Design the chamber bowl of a refrigerated centrifuge, 2,000 a year. It surrounds the rotor, passes heat to a cooling coil and leads melt water to a drain.

Heights are above the bench, radii from the rotor's axis. The rotor has a radius of 99.5 mm, spans 152 to 200 mm and wobbles when unevenly loaded. A Ø6 copper coil is soldered round the outside from 153 to 205 mm, and foam fills the space out to a guard ring at radius 126.

In the floor, a rubber seal round the motor has a slot 0.8 mm wide and Ø96.6, with its upper side at 130 mm. A drain with a Ø14 spigot sits 70 mm left of the axis, flush at 130 mm. An M8 temperature probe sits 72 mm behind the axis.

At the top, a sponge gasket 4.2 mm thick, from radius 108 to 114, is squeezed against the deck's underside at 212.5 mm.

The bowl is wiped with detergent or 70% ethanol.

The bowl is a round, open shape, so it is spun from 0.8 mm stainless 304. The steel stands the cleaning agents, takes solder, and fits the seal's 0.8 mm slot.

The inside is Ø216, which leaves 8.5 mm round the rotor for its wobble. The wall is straight from 148 to 207 mm, so every turn of the coil lies against it. A 16 mm radius joins wall and floor; it spins easily and leaves no corner that a cloth can't reach.

The outer floor lies at 132 mm and the inner ring at 130 mm. Water therefore runs inward to the ring that holds the drain.

The rim turns outward to Ø240 at 209.5 mm. That leaves 3 mm under the deck and squeezes the gasket by 1.2 / 4.2 = 29%. With no inward edge anywhere, the bowl slips off its former.

The holes for drain and probe are drilled, Ø14.1 and Ø8.2, and the bowl is passivated.

The model, in OpenSCAD:

```openscad
/* Bowl. */

$fn = 180;

BOWL_R = 108;
BOWL_T = 0.8;
BOWL_FLOOR = 130;
BOWL_RIM = 209.5;
BOOT_R = 48;
BOWL = [[BOOT_R, BOWL_FLOOR], [84, BOWL_FLOOR, 4], [88, 132, 4], [BOWL_R, 132, 16], [BOWL_R, BOWL_RIM, 2.5], [120, BOWL_RIM]];
DRAIN = [-70, 0];
DRAIN_D = 14;
SENSOR = [0, 72];
SENSOR_HOLE = 8.2;

ARC_STEP = 6; // degrees per facet of a rounded corner
eps = 0.01;

function xy(p) = [p.x, p.y];
function unit(v) = v / norm(v);
function reversed(list) = [for (i = [len(list) - 1 : -1 : 0]) list[i]];

// The arc of radius r that rounds corner p between a and b.
function arc(a, p, b, r) =
    let (
        u = unit(a - p),
        v = unit(b - p),
        half = acos(u * v) / 2,
        centre = p + unit(u + v) * r / sin(half),
        start = p + u * r / tan(half) - centre,
        turn = 180 - 2 * half,
        way = sign(cross(p - a, b - p)),
        n = ceil(turn / ARC_STEP)
    )
    [for (i = [0 : n])
        let (w = way * turn * i / n)
        centre + [start.x * cos(w) - start.y * sin(w),
                  start.x * sin(w) + start.y * cos(w)]];

// A face through the points; a third number rounds that corner.
module outline(points) {
    n = len(points);
    polygon([for (i = [0 : n - 1])
        let (p = points[i])
        each len(p) > 2
            ? arc(xy(points[(i + n - 1) % n]), xy(p), xy(points[(i + 1) % n]), p[2])
            : [p]]);
}

// The line that lies t to the left of another (to its right, if t is negative).
function beside(points, t) =
    let (
        n = len(points),
        ways = [for (i = [0 : n - 2]) unit(xy(points[i + 1]) - xy(points[i]))]
    )
    [for (i = [0 : n - 1])
        let (
            p = points[i],
            u = ways[max(i - 1, 0)],
            v = ways[min(i, n - 2)],
            q = xy(p) + [-u.y - v.y, u.x + v.x] * t / (1 + u * v)
        )
        len(p) > 2 ? [q.x, q.y, cross(u, v) > 0 ? p[2] - t : p[2] + t] : q];

// The section of a sheet along a line.
module band(points, t) {
    outline(concat(points, reversed(beside(points, t))));
}

// Round holes down from height z.
module holes(z, points, d, depth) {
    for (p = points)
        translate([p.x, p.y, z - depth - eps])
            cylinder(d = d, h = depth + 2 * eps, $fn = 96);
}

difference() {
    rotate_extrude() band(BOWL, -BOWL_T);
    holes(BOWL_FLOOR, [DRAIN], DRAIN_D + 0.1, BOWL_T);
    holes(BOWL_FLOOR, [SENSOR], SENSOR_HOLE, BOWL_T);
}
```
